Two of these pieces hold a 7 g video transmitter under a flat carrier plate in a racing quadcopter, and should soften knocks to it. The transmitter's upper face is 21 mm wide and 30 mm long, with its long edges rounded by 1 mm; it must hang 3 mm below the carrier. A socket, 10 mm wide and 2.8 mm high, stands along the middle of that face. At one end of the unit, a nut clamps its aerial connector to the upright tail plate.

At full thrust the unit pulls down with 0.4 N in all. It gives off 2.4 W, so air should pass over it. The workshop must be able to fit the pieces without screws, since the unit has no holes. 2,000 are needed a year.

With no holes in the transmitter, it has to be stuck on. Foam tape with adhesive on both faces does that and cushions the unit as well, though least at the end that is clamped to the tail plate. It is die-cut from 3 mm stock, which is exactly the distance wanted.

The socket is 2.8 mm high, and the carrier's window above it is at most 9.6 mm wide. With that window the socket strikes the carrier once the foam has given 0.2 mm, and the pads hardly soften a knock from below. Thicker pads are no cure, since the unit must hang 3 mm down, where its connector meets its hole in the tail plate. So the carrier's designer is asked to open the window to 11 mm by 19 mm over the socket, which is 18 mm long. That clears the socket by 0.5 mm all round and still leaves the pads their full seat. The socket can then rise through the carrier's 1.5 mm as well, so the foam can give 1.7 mm before the socket meets the top plate above.

The socket takes the middle 10 mm, and the rounded edges take 1 mm at each side. That leaves a flat strip 4.5 mm wide on either side. A pad 4 mm wide fills it and keeps 0.5 mm from the socket. At 26 mm long it stops 2 mm short of each end of the unit, so it needn't be placed exactly.

Two pads give about 206 mm² of adhesive for 0.4 N, about 2 kPa, which is very little for such tape. No pad crosses the space between them, so some air can pass round the socket. Corners are rounded by 1 mm so that they don't lift.

The part in CadQuery (millimetres):

```python
"""Transmitter pad."""

import cadquery as cq

PLATE_T = 1.5
ARM_T = 4
POST_L = 35
SPACER_L = 5
ARM_BOLT_L = 16  # the craft stands on the ends of its arm bolts
BOTTOM_Z = ARM_BOLT_L - (PLATE_T + ARM_T + SPACER_L + PLATE_T)
ARM_Z = BOTTOM_Z + PLATE_T + SPACER_L
DECK_Z = ARM_Z + ARM_T
POST_Z = DECK_Z + PLATE_T
TOP_Z = POST_Z + POST_L
VTX = (21, 30, 6)
VTX_Z = 43.5
VTX_PAD = (4, 26, TOP_Z - PLATE_T - VTX_Z - VTX[2] / 2)


def die_cut_pad(width, length, thickness, radius):
    return (
        cq.Workplane("XY")
        .box(width, length, thickness, centered=(True, True, False))
        .edges("|Z")
        .fillet(radius)
    )


result = die_cut_pad(*VTX_PAD, 1)
```
